- Dry housing for a pool robot's motors and board, 2.5 m under water. Datum: robot's middle, on the floor; x across, z up.
- Gearmotor, 42 × 117 mm, axis along x at y 0, z 124, face at x −112. Its bracket and strap stand at z 101 on 3.5 mm screws at (−125, ±26) and (−70, ±29).
- Shaft exit at the left: bearing 24 × 5 from x −147, two seals 26 × 7 from x −154.5, within a 32.25 mm hole in a plate at x −170.
- A flat cover closes it at z 222 on a 3 mm O-ring cord. From it a 76 mm pump motor hangs at the centre, down to z 147.
- Board plate 92 × 70, underside z 148, centre (86, 0), 2.9 mm screws at ±40, ±29.
- Cord plug, 19 mm, from below at (90, 21), shoulder z 120, head 34 × 9; clasp screws at x 114 and 128. Above it a sealed two-pin socket is glued in from below: 16 mm flange against a shoulder at z 131, 12 mm neck through to the inside.
- Filter around it: keep within |y| 46 from z 85 to 202. 30,000 a year.

Water at 2.5 m presses with 25 kPa. On the long side, 136 mm high, a 3.5 mm wall sees 0.75 × 0.025 × (136 / 3.5)² = 28 MPa even if its edges only rest. Glass-filled PBT takes that with a wide margin, and moulds all the seats in one piece.

The box is a deep tub, 88 mm wide, with one opening at the top. Its flange has 14 screws and a groove 2.25 mm deep, which squeezes the O-ring by a quarter.

A nose at the left holds the shaft's bearing and seals. The seats grow towards the outside, from 24 to 26 mm, so everything goes in from there and one slide forms them.

The lower right corner is stepped up to z 120. That puts the cord's plug and its clasp under the box without leaving the filter's tunnel. Inside, bosses carry bracket, strap and board, and a saddle supports the gearmotor.

The model, in FreeCAD:

```python
"""Motor box."""

import math
import FreeCAD as App
import Part
from FreeCAD import Vector

DRAFT = 0.7
RIB_ROOT = 0.7  # radius at a rib's root; between two walls it is half a wall inside, and one wall more outside
PILOT = {2.9: 2.3, 3.5: 2.8, 4.2: 3.3, 4.8: 3.8}
BOSS = {2.9: 6.5, 3.5: 7.5, 4.2: 9, 4.8: 11}
PULLEY_Z = 124
TIGHT = 0.08
BOX_X, BOX_Y, BOX_FOOT, BOX_TOP, BOX_WALL, BOX_DRAFT = 139, 44, 86, 222, 3.5, 0.6
BOX_FLANGE, BOX_FLANGE_T, SEAL_CORD = 11.5, 4.2, 3
BOX_SCREWS = [*((x, y) for x in range(-120, 121, 60) for y in (-51, 51)), *((x, y) for x in (-146, 146) for y in (-23, 23))]
NOSE_D, NOSE_X, NOSE_BEARING_X, NOSE_SEAL_X = 32, 169.5, 147, 154.5  # where the drive shaft leaves
STEP_X, STEP_Y, STEP_Z = 66, -2, 120  # the stepped corner with the cord's plug
PLUG_AT, PLUG_D, PLUG_HEAD = (90, 21), 19, (34, 9)
DRIVE_SEAL_D = 26
SEAL_TIGHT = (0.35, 0.08)
DRIVE_BEARING = (15, 24, 5)
CLASP_SCREWS = (114, 128)
GEAR_X = -112
GEAR_D = 42
BRACKET_DROP = 23
BRACKET_SCREWS = [(13, -26), (13, 26)]
SADDLE_X = -70
STRAP_Y = 29
BOARD_AT = (86, 0)
BOARD_Z = 153.5
BOARD_HOLES = [(x, y) for x in (-40, 40) for y in (-29, 29)]
SPACER_L = 4
HEAT_PLATE_T = 1.5
WAYS = {"+X": Vector(1, 0, 0), "+Z": Vector(0, 0, 1), "-Z": Vector(0, 0, -1)}


def tan(degrees):
    return math.tan(math.radians(degrees))


def peg(at, way, d, length, draft=DRAFT):
    """A boss or cored hole, d across at its root, that narrows along its way."""
    if not draft:
        return Part.makeCylinder(d / 2, length, Vector(*at), WAYS[way])
    return Part.makeCone(d / 2, d / 2 - length * tan(draft), length, Vector(*at), WAYS[way])


def pilot(at, way, d, deep):
    """The cored hole for a thread-forming screw of diameter d."""
    return peg(at, way, PILOT[d] + deep * tan(0.6), deep, 0.6)


def block(xs, ys, zs, way):
    """A rib between these limits that narrows along its way, up or down."""
    bottom, top = zs
    plan = oblong(abs(xs[1] - xs[0]), abs(ys[1] - ys[0]), 0, (sum(xs) / 2, sum(ys) / 2))
    return drawn(bottom, plan, top - bottom) if way == "+Z" else drawn(top, plan, bottom - top)


def oblong(w, h, r=0, at=(0, 0)):
    """Corners (u, v, radius) of a rectangle, anticlockwise."""
    return [(at[0] + a * w / 2, at[1] + b * h / 2, r) for a, b in ((1, -1), (1, 1), (-1, 1), (-1, -1))]


def inset(corners, by):
    """Anticlockwise corners of a convex outline moved inward."""
    out = []
    for k, (u, v, r) in enumerate(corners):
        before, after = corners[k - 1], corners[(k + 1) % len(corners)]
        a = Vector(u - before[0], v - before[1], 0).normalize()
        b = Vector(after[0] - u, after[1] - v, 0).normalize()
        p = Vector(u, v, 0) + (b - a) * (by / a.cross(b).z)
        out.append((p.x, p.y, r and max(r - by, 0.3)))
    return out


def contour(z, corners):
    """The closed line through corners (u, v, radius) at a height."""
    spots, bends, edges = [Vector(c[0], c[1], z) for c in corners], [], []
    for k, (p, corner) in enumerate(zip(spots, corners)):
        a, b = (spots[k - 1] - p).normalize(), (spots[(k + 1) % len(spots)] - p).normalize()
        half, r = a.getAngle(b) / 2, corner[2]
        bends.append((p + a * (r / math.tan(half)), p + (a + b).normalize() * (r / math.sin(half) - r), p + b * (r / math.tan(half))))
    for (start, middle, end), following in zip(bends, bends[1:] + bends[:1]):
        if (start - end).Length > 1e-6:
            edges.append(Part.Arc(start, middle, end).toShape())
        if (following[0] - end).Length > 1e-6:
            edges.append(Part.LineSegment(end, following[0]).toShape())
    return Part.Wire(edges)


def drawn(z, corners, length, draft=DRAFT):
    """Corners extruded up from a height (down, if length is negative), narrowing by the draft."""
    if not draft:
        return Part.Face(contour(z, corners)).extrude(Vector(0, 0, length))
    return Part.makeLoft([contour(z, corners), contour(z + length, inset(corners, abs(length) * tan(draft)))], True, True)


def turned(points):
    """Points (radius, z) revolved about z."""
    outline = [Vector(r, 0, z) for r, z in points]
    return Part.Face(Part.makePolygon(outline + outline[:1])).revolve(Vector(0, 0, 0), Vector(0, 0, 1), 360)


def corner_r(wall, inward):
    """The radius of a shell's corner, so far in from its outer face."""
    return 1.5 * wall - inward


def lies_at(edge, z):
    """Whether it lies in the plane at that height."""
    return all(abs(p.z - z) < 0.01 for p in edge.discretize(4))


def creases(shape, inside=False):
    """The sharp outside edges of a shape, or its sharp inside corners."""
    found = []
    for edge in shape.Edges:
        faces = shape.ancestorsOfType(edge, Part.Face)
        if edge.Degenerated or len(faces) != 2:
            continue
        middle = edge.discretize(3)[1]
        a, b = [face.normalAt(*face.Surface.parameter(middle)) for face in faces]
        # A step out of one face and behind the other stays in the material only at an inside corner
        if math.degrees(a.getAngle(b)) > 40 and shape.isInside(middle + (a - b) * 0.01, 1e-6, False) == inside:
            found.append(edge)
    return found


def rounded(shape, radius, open_end):
    """With its outside edges rounded, all but those at the height of its open end."""
    return shape.makeFillet(radius, [e for e in creases(shape) if not lies_at(e, open_end)])


def box_plan(out=0.0):
    return inset(oblong(2 * BOX_X, 2 * BOX_Y, 9), -out)


def box_body(wall):
    """The tub with its stepped corner, or with a wall the room in it."""
    body = drawn(BOX_TOP, box_plan(-wall), BOX_FOOT + wall - BOX_TOP, BOX_DRAFT)
    step = inset([(STEP_X, STEP_Y, 16), (BOX_X + 20, STEP_Y, 0), (BOX_X + 20, BOX_Y + 20, 0), (STEP_X, BOX_Y + 20, 0)], -wall)
    step = drawn(STEP_Z + wall, step, -45, -1)
    step = step.makeFillet(corner_r(BOX_WALL, BOX_WALL - wall), [e for e in step.Edges if lies_at(e, STEP_Z + wall)])
    return rounded(body.cut(step), corner_r(BOX_WALL, wall), BOX_TOP)


def board_posts():
    return [(BOARD_AT[0] + x, BOARD_AT[1] + y) for x, y in BOARD_HOLES]


floor, under, seat = BOX_FOOT + BOX_WALL, BOX_TOP - BOX_FLANGE_T, BOARD_Z - SPACER_L - HEAT_PLATE_T
feet = [*((GEAR_X - x, y) for x, y in BRACKET_SCREWS), (SADDLE_X, STRAP_Y), (SADDLE_X, -STRAP_Y)]
saddle = block((SADDLE_X - 1.6, SADDLE_X + 1.6), (-19, 19), (floor - 1, PULLEY_Z - 13), "+Z").cut(peg((SADDLE_X - 2, 0, PULLEY_Z), "+X", GEAR_D, 4, 0))
foot_z, plug = PULLEY_Z - BRACKET_DROP, PLUG_D / 2 + 0.1

room = box_body(BOX_WALL)
room = room.cut([
    *(peg((x, y, foot_z), "-Z", BOSS[3.5], foot_z - floor + 1, -DRAFT) for x, y in feet),
    *(peg((x, y, seat), "-Z", BOSS[2.9], seat - floor + 1, -0.55) for x, y in board_posts()),
    peg((*PLUG_AT, STEP_Z + 1), "+Z", 2 * plug + 7.5, 13),
    saddle,
])
room = room.makeFillet(RIB_ROOT, [e for e in creases(room) if lies_at(e, floor) or lies_at(e, STEP_Z + BOX_WALL)])  # roots of the bosses

box = box_body(0)
box = box.fuse(drawn(BOX_TOP, box_plan(BOX_FLANGE), -BOX_FLANGE_T)).removeSplitter()
box = box.fuse(peg((-NOSE_X, 0, PULLEY_Z), "+X", NOSE_D, NOSE_X - BOX_X + 3, -0.55)).removeSplitter()
box = box.makeFillet(BOX_WALL / 2, creases(box, inside=True))  # under the flange, and round the nose
bosses = []
for x, y in BOX_SCREWS:  # bosses, each tied to the wall
    if abs(y) > BOX_Y:
        tie = block((x - 1.2, x + 1.2), (y * 0.83, y), (under - 10, under + 1), "-Z")
    else:
        tie = block((x * 0.94, x), (y - 1.2, y + 1.2), (under - 10, under + 1), "-Z")
    bosses += [peg((x, y, under + 1), "-Z", BOSS[3.5], 13), tie]
bosses += [peg((x, PLUG_AT[1], STEP_Z + 1), "-Z", BOSS[3.5], PLUG_HEAD[1] + 1) for x in CLASP_SCREWS]
box = box.fuse(bosses).removeSplitter()
# Two shallow fields for labels
box = box.cut([
    drawn(BOX_FOOT, oblong(2 * BOX_X - 40, 22, 3, (0, -22)), 0.6, 0),
    drawn(BOX_FOOT, oblong(BOX_X + STEP_X - 34, 22, 3, ((STEP_X - BOX_X) / 2 + 3, 22)), 0.6, 0),
])
box = box.cut(room)
groove = drawn(BOX_TOP, box_plan(2), -SEAL_CORD * 0.75, 0).cut(drawn(BOX_TOP, box_plan(-2), -SEAL_CORD * 0.75, 0))
box = box.cut(groove)  # groove of the O-ring
# Seats of two lip seals (12 x 26 x 7) and of bearing 6802, each with its own shoulder
bearing, step, ring = NOSE_X - NOSE_BEARING_X, NOSE_X - NOSE_SEAL_X, (DRIVE_BEARING[1] - TIGHT) / 2
seal, mouth = ((DRIVE_SEAL_D - tight) / 2 for tight in SEAL_TIGHT)
nose = turned([(0, 0), (mouth + 0.5, 0), (mouth, 0.8), (seal, step), (ring + 0.3, step), (ring, step + 1.5), (ring, bearing), (11, bearing), (10.8, NOSE_X - BOX_X + 6), (0, NOSE_X - BOX_X + 6)])
nose.Placement = App.Placement(Vector(-NOSE_X, 0, PULLEY_Z), App.Rotation(Vector(0, 1, 0), 90))
box = box.cut(nose)
socket = turned([(0, 0), (plug + 0.9, 0), (plug + 0.1, 1.6), (plug, 11), (6, 11), (6, 14), (0, 14)])  # the plug's O-ring seals in this bore
box = box.cut(socket.translated(Vector(*PLUG_AT, STEP_Z)))
box = box.cut([
    *(pilot((x, y, BOX_TOP), "-Z", 3.5, 13.5) for x, y in BOX_SCREWS),
    *(pilot((x, y, foot_z), "-Z", 3.5, 11.5) for x, y in feet),
    *(pilot((x, y, seat), "-Z", 2.9, 13) for x, y in board_posts()),
    *(peg((x, y, seat - 15.5), "-Z", 3.6, seat - 15.5 - BOX_FOOT, -0.55) for x, y in board_posts()),
    *(pilot((x, PLUG_AT[1], STEP_Z - PLUG_HEAD[1]), "+Z", 3.5, 10.6) for x in CLASP_SCREWS),
])

result = box
Part.show(result)
```
